A drone's arm folds in a fork, and this part locks it straight for flight, turned by hand without tools. Measure outward along the arm from the fork's shoulder, which is 50 mm in diameter. Two fork tips, 48 mm across, reach to 20 mm; the arm beyond them has an M48 × 2 outside thread from 23 to 68 mm and a collar of 53 mm diameter at 72 mm. A nylon pellet in that thread, at 28.5 mm, brakes the part's last two turns. Locked, the part bridges tips and thread; unlocked, it must clear the tips completely. Full thrust of 300 N acts 632 mm from the shoulder and bends the joint upward. Mud and rain get at it, and 160 are needed a year.

The shoulder and the collar leave 72 mm, and the part has to move more than 20 mm to free the tips. At 50 mm long it moves 22 mm, which is 11 turns, and clears them by 2 mm.

The first 24 mm are bored plain to 48.1 mm, with a small lead-in, and slide over the tips with 0.05 mm a side. The other 26 mm carry the M48 × 2 thread. When locked, they cover the arm's nylon pellet, which brakes the sleeve against shaking loose.

At the ends of the tips the thrust's moment is 300 N × 0.612 m = 184 N m. Even if the sleeve carried all of it, a section of 52.6 mm outside, at the bottom of the grip's flutes, and 48.1 mm inside has 4,300 mm³, so the stress is 43 MPa. That allows 6061-T6, which is light and turns well.

The outside diameter of 55 mm stands proud of shoulder and collar, so a hand can reach round it. But a smooth one would be too little in mud. Squeezing with 200 N, a dry hand with a friction of about 0.4 tightens it with 2 × 0.4 × 200 N × 0.0275 m = 4.4 N m; a muddy one, with about 0.1, has only 1.1 N m to free it, and freeing takes nearly as much as tightening. So 24 flutes, 1.2 mm deep and 3.6 mm wide, run from end to end. A fine knurl would fill with mud; these are wide enough for the flesh of the fingers, and the upper half of their flanks is steeper than 45°. At 45° and a friction of 0.1, a flank holds 1.1 / 0.9 = 1.22 times the force that presses on it. If a third of the squeeze bears on flanks, a muddy hand has (133 N × 1.22 + 267 N × 0.1) × 0.0275 m = 5.2 N m. That third is an estimate, so the first sleeve is to be tried with muddy hands. A dry hand can tighten harder on flutes too, so the sleeve is turned only until it seats on the shoulder; the pellet, not the torque, keeps it there.

The part is a turned ring with chamfered ends, threaded on the lathe. A 4 mm ball-nosed cutter mills the flutes before the bore is finished, and their edges are broken for the hand.

CAD program (CadQuery, mm):

```python
"""Lock sleeve."""

import cadquery as cq

LOCK_D = 48
SLEEVE_D, SLEEVE_L, SLEEVE_PLAIN = 55, 50, 24
GRIPS, GRIP_D, GRIP_DEPTH = 24, 4, 1.2  # flutes, by which a muddy hand can free it


def turned_x(profile):
    """A solid of revolution about x from corners (radius, x)."""
    return (
        cq.Workplane("XY")
        .polyline([(x, r) for r, x in profile])
        .close()
        .revolve(360, (0, 0, 0), (1, 0, 0))
    )


SLEEVE_OUTSIDE = [(SLEEVE_D / 2 - 1, 0), (SLEEVE_D / 2, 1), (SLEEVE_D / 2, SLEEVE_L - 2), (SLEEVE_D / 2 - 2, SLEEVE_L)]
SLEEVE_INSIDE = [(LOCK_D / 2, SLEEVE_L), (LOCK_D / 2, SLEEVE_PLAIN), (LOCK_D / 2 + 0.05, SLEEVE_PLAIN), (LOCK_D / 2 + 0.05, 0.3), (LOCK_D / 2 + 0.35, 0)]

grips = (
    cq.Workplane("YZ")
    .workplane(offset=-1)
    .polarArray(SLEEVE_D / 2 - GRIP_DEPTH + GRIP_D / 2, 180 / GRIPS, 360, GRIPS)
    .circle(GRIP_D / 2)
    .extrude(SLEEVE_L + 2)
)
sleeve = turned_x(SLEEVE_OUTSIDE + SLEEVE_INSIDE).cut(grips)

result = sleeve
```
